We need the lower skin of a drone's left aileron, 200 a year. The hinge is a tape on the wing's upper surface, and the surface swings 20° up and 12° down. Measured from the hinge line, the wing's lower skin ends 0.3 mm ahead; the trailing edge is 30.8 mm behind at the inboard end and 23.1 mm at the outboard end. The lower surface lies 10 mm below the hinge inboard and 7.8 mm outboard, and continues the wing's profile. The opening in the wing is 546.5 mm long. The skin is bonded to an upper skin at the trailing edge and to a spanwise web near its front. A control horn 1.5 mm thick passes through it, from 5.7 to 16.7 mm behind the hinge and centred 272 mm from the inboard end; its rod can push with 43 N. Expect sun, rain and 40 °C.

The surface has to continue the wing's profile over more than half a metre, yet weigh little. Formed ABS sheet, 1.0 mm thick, does this, and a hollow tool gives the accurate face on the outside. The router then cuts it free. Bare ABS turns brittle in the sun, so the outside is painted grey.

The length is 545 mm, which leaves about 0.8 mm at each end of the opening. The front edge starts 2.7 mm behind the hinge. At 12° down, the inboard end, 10 mm below the hinge, moves forward by 2.1 mm and still clears the wing's skin by about 0.9 mm. An edge only 0.3 mm behind the hinge would run into it.

The horn gets a slot 1.7 mm wide and 12.8 mm long, which leaves 0.1 mm for glue on each of its faces. Towards the trailing edge the sheet thins to meet the upper skin on the chord plane. Forming leaves it evenly thick, so the router mills the inside flat over the last 18 mm, down to 0.6 mm at the edge, while the sheet still lies in the tool.

CAD program (FreeCAD, mm):

```python
"""Left aileron bottom.

The origin is the leading edge at the wing's root; x points forward, y outboard, z up.
The hinge line runs from (-153.3, 57, 8.6) at the inboard end to (-142.4, 602, 6.6) at the outboard end.
"""

import math
import FreeCAD as App
import Part
from FreeCAD import Vector

RIM = 0.08  # half the bond line between two shells


class WING:
    span = 880
    root = 186
    tip = 113
    sweep = 43
    thick = 0.13
    camber = 0.04
    edge = 0.7
    wall = 1.0
    hinge = 0.83


AILERON = (57, 602)
AILERON_GAP = 2.7  # of the lower skin behind the hinge, for the way down
TAPE_T = 0.2
PLY_THIN = 1.5
WING_SERVO_AT = (-90, 326, 3.8)
HORN_T = 1.5
ARM_LOW = 2
ARM_T = 1.8


def solve(error, low, high):
    """Where error changes its sign between low and high."""
    sign = error(low) > 0
    for _ in range(40):
        middle = (low + high) / 2
        low, high = (middle, high) if (error(middle) > 0) == sign else (low, middle)
    return low


def steps(a, b, count):
    return [a + (b - a) * k / count for k in range(count + 1)]


def curve(points):
    spline = Part.BSplineCurve()
    spline.interpolate(Points=points, Parameters=[float(k) for k in range(len(points))])
    return spline.toShape()


def line(a, b):
    return Part.LineSegment(a, b).toShape()


def prism(wire, low, high):
    face = Part.Face(wire)
    face.translate(Vector(0, 0, low))
    return face.extrude(Vector(0, 0, high - low))


def chord(panel, s):
    return panel.root + (panel.tip - panel.root) * s / panel.span


def skin_point(panel, s, f, side, inset=0):
    """x, z at the fraction f of the chord, s from the root, on the upper (1) or lower (-1) skin; NACA four-digit sections."""
    def raw(f):
        half = 5 * panel.thick * (0.2969 * math.sqrt(f) - 0.126 * f - 0.3516 * f ** 2 + 0.2843 * f ** 3 - 0.1036 * f ** 4)
        mean = panel.camber * ((0.8 * f - f * f) / 0.16 if f < 0.4 else (0.2 + 0.8 * f - f * f) / 0.36)
        return (-panel.sweep * s / panel.span - f * chord(panel, s),
                chord(panel, s) * (mean + side * half) + side * panel.edge * f)
    (x1, z1), (x0, z0) = raw(f + 1e-6), raw(max(f - 1e-6, 0))
    length = math.hypot(x1 - x0, z1 - z0)
    x, z = raw(f)
    return x - (z1 - z0) / length * side * inset, z + (x1 - x0) / length * side * inset


def skin_line(panel, s, side, inset=0, above=RIM):
    """Points along a skin from nose to tail, as far as it stays so far off the chord plane."""
    height = lambda f: side * skin_point(panel, s, f, side, inset)[1] - above
    start = solve(height, 0, 0.2)
    end = 1 if height(1) > 0 else solve(height, 0.4, 1)
    a, b = math.sqrt(start), math.sqrt(end)
    return [skin_point(panel, s, (a + (b - a) * t ** 1.25) ** 2, side, inset) for t in steps(0, 1, 18)]


def hinge_point(panel, s):
    x, z = skin_point(panel, s, panel.hinge, 1, -TAPE_T / 2)
    return Vector(x, s, z)


def skin_body(panel, side):
    """One whole skin of a left panel."""
    sections = []
    for s in (0, panel.span):
        outer, inner = ([Vector(x, s, z) for x, z in skin_line(panel, s, side, inset)] for inset in (0, panel.wall))
        tail = Vector(outer[-1].x, s, side * RIM)
        sections.append(Part.Wire([
            curve(outer),
            line(outer[-1], tail),
            line(tail, inner[-1]),
            curve(inner[::-1]),
            line(inner[0], outer[0]),
        ]))
    return Part.makeLoft(sections, True, True)


def behind_hinge(panel, span, behind):
    """In plan, all that lies more than so far behind the hinge line, over that part of the span."""
    a, b = (Vector(hinge_point(panel, s).x - behind, s, 0) for s in span)
    back = Vector(-60, 0, 0)
    return Part.makePolygon([a, b, b + back, a + back, a])


def slot_wire(rear, front, y, wide):
    """A slot along x with round ends that reaches from rear to front."""
    r = wide / 2
    a, b = rear + r, front - r
    return Part.Wire([
        line(Vector(a, y - r, 0), Vector(b, y - r, 0)),
        Part.Arc(Vector(b, y - r, 0), Vector(front, y, 0), Vector(b, y + r, 0)).toShape(),
        line(Vector(b, y + r, 0), Vector(a, y + r, 0)),
        Part.Arc(Vector(a, y + r, 0), Vector(rear, y, 0), Vector(a, y - r, 0)).toShape(),
    ])


def aileron_horn_span():
    outer = WING_SERVO_AT[1] + ARM_LOW + ARM_T
    return outer - HORN_T, outer


def aileron_horn_root():
    x = hinge_point(WING, aileron_horn_span()[0]).x - AILERON_GAP - PLY_THIN - 1.5
    return x, x - 11


def horn_slot():
    (front, rear), s = aileron_horn_root(), sum(aileron_horn_span()) / 2
    return slot_wire(rear - 0.9, front + 0.9, s, HORN_T + 0.2)


keep = behind_hinge(WING, AILERON, AILERON_GAP)

shell = skin_body(WING, -1)
shell = shell.common(prism(keep, -30, 30))
shell = shell.cut(prism(horn_slot(), -30, 30))

result = shell
Part.show(result)
```
